Holding a 9.525 ±0.127 mm steel tube of up to 90 HRB against a 1 kN pull is the task of this small ring in a vacuum union. Take the rear face of the softer sealing ring ahead as datum: that ring has a mouth 10.9 mm across, closing to 9.7 mm at 35 degrees to the axis. Behind it a nut with a 13.0 mm bore pushes with a hollow cone, 15 degrees from flat, which is 13.0 mm across at 2.2 mm from the datum and 9.7 mm across at 2.7 mm; it advances 1.6 mm with about 10 kN. The tube is pushed in through the nut first, 3,000 rings are needed a year, and the shop cannot case-harden stainless steel.

To bite a 90 HRB tube the ring must be much harder, and hard right through, since a hardened skin is not available. It is turned from 17-4PH bar and then aged to 42 HRC.

- A waist 0.45 mm thick lets the nose hinge inward. The full 10 kN puts 10,000 / 14.4 = 700 MPa on it, more than the 515 MPa yield of cold-drawn 316 but well below this steel's, near 1,070 MPa.
- The 10.3 mm tip, 0.3 mm thick, is loaded about to yield, so first samples are to be sectioned.
- The nose is at 30 degrees against the mouth's 35, so the mouth presses on the tip.
- A 12.85 mm flange centres the ring in the nut. Its rear slopes at the nut's 15 degrees and bears on 45 mm², at about 220 MPa.
- The rear opens to 10.4 mm to lead the tube in.

It is not tumbled, so the gripping edge stays sharp.

The model, in OpenSCAD:

```openscad
// Back ferrule. The origin is its nose, which starts 0.43 mm ahead of the datum, inside the softer ring's mouth; +z points back to the nut.

$fn = 96;

TUBE_BORE = 9.7;  // takes 3/8 in tube to ASTM A269, 9.525 +-0.127
FUNNEL_D = 10.4;  // leads the tube into the ferrule's rear
FUNNEL_L = 0.6;
EDGE = 0.2;
BREAK = 0.1;
COMP_MINOR = 13;
DRIVE_ANGLE = 15;
BACK_L = 3;
BACK_D = COMP_MINOR - 0.15;  // the flange centres it in the nut
BACK_NOSE_D = 10.3;  // more slender than the mouth, which so presses on its tip
BACK_ANGLE = 30;
BACK_WAIST_D = 10.6;  // the thin waist hinges inward and grips the tube
BACK_WAIST_END = 1.5;

// Length of a cone between two diameters, at an angle to its axis.
function taper(large, small, angle) = (large - small) / 2 / tan(angle);

BACK_NOSE_L = taper(BACK_WAIST_D, BACK_NOSE_D, BACK_ANGLE);
BACK_FLANGE_END = BACK_L - taper(BACK_D, FUNNEL_D, 90 - DRIVE_ANGLE);

module ferrule() {
    rotate_extrude()
        polygon(concat(
            [[TUBE_BORE / 2, 0],
             [BACK_NOSE_D / 2, 0],
             [BACK_WAIST_D / 2, BACK_NOSE_L]],
            // fillet between waist and flange
            [for (a = [180 : -11.25 : 90])
                [BACK_WAIST_D / 2 + EDGE + EDGE * cos(a),
                 BACK_WAIST_END - EDGE + EDGE * sin(a)]],
            // chamfer on the flange
            [[BACK_D / 2 - BREAK, BACK_WAIST_END],
             [BACK_D / 2, BACK_WAIST_END + BREAK],
             [BACK_D / 2, BACK_FLANGE_END],
             [FUNNEL_D / 2, BACK_L],
             [TUBE_BORE / 2, BACK_L - FUNNEL_L]]
        ));
}

ferrule();
```
